On the moving carriage of an optical stage, a 6 mm harness rises past the carriage's rear face and needs an anchor, so that a 10 N tug doesn't reach the circuit board's plug. Take as datum the point where an M2 screw comes out of that face, with 3 mm of its thread showing. The harness's centre runs straight up, 5.75 mm to one side of the screw and 7 mm off the face. It will be held by a 2.5 mm wide cable tie, which must not slide off upward. Clean room use; 120 a year.

One screw and one tie are the whole job, so the post is a small milled block of bare 6061-T6, 5.5 mm wide and 9 mm deep. The M2 thread is 4 mm deep, enough for the 3 mm of screw.

Above the block a finger, 5.5 × 4 mm, stands with its middle 7 mm off the face, level with the harness. The harness lies against its side. Between finger and carriage 5 mm stay open to thread the tie through. A lip at the top, overhanging by 1.2 mm, keeps the tie on.

A 10 N tug turns the post about its screw with 10 × 5.75 = 58 N mm. Only the clamping friction resists that, so the screw has to be properly tight.

The part in FreeCAD (millimetres):

```python
"""Cable post. The origin is a lower corner of the block, on the carriage's face; y points away from the face and z up. The datum, where the screw comes out, is at (2.75, 0, 2.75)."""

import FreeCAD as App
import Part
from FreeCAD import Vector

REAR = Vector(0, 1, 0)
PITCH = {1.6: 0.35, 2: 0.4, 2.5: 0.45, 3: 0.5, 4: 0.7}  # ISO metric coarse
CABLE_POST_W, CABLE_POST_L, FINGER_L, FINGER_H = 5.5, 9, 4, 9.5
LIP_L, LIP_T = 1.2, 1.5  # keeps the tie on the finger
CABLE_POST_HOLES = [(2, 4, REAR, Vector(CABLE_POST_W / 2, 0, CABLE_POST_W / 2))]


def block(x0, x1, y0, y1, z0, z1):
    return Part.makeBox(x1 - x0, y1 - y0, z1 - z0, Vector(x0, y0, z0))


def barrel(d, length, at, along):
    return Part.makeCylinder(d / 2, length, at, along)


def drill(shape, rows):
    for d, depth, along, at in rows:
        shape = shape.cut(barrel(d, depth, at, along))
        shape = shape.cut(barrel(d - PITCH[d], depth + 2 * PITCH[d], at, along))
    return shape


part = block(0, CABLE_POST_W, 0, CABLE_POST_L, 0, CABLE_POST_W)
part = part.fuse(block(0, CABLE_POST_W, CABLE_POST_L - FINGER_L, CABLE_POST_L, 0, FINGER_H))
part = part.fuse(block(0, CABLE_POST_W, CABLE_POST_L - FINGER_L - LIP_L, CABLE_POST_L, FINGER_H, FINGER_H + LIP_T))
part = drill(part.removeSplitter(), CABLE_POST_HOLES)

result = part
Part.show(result)
```
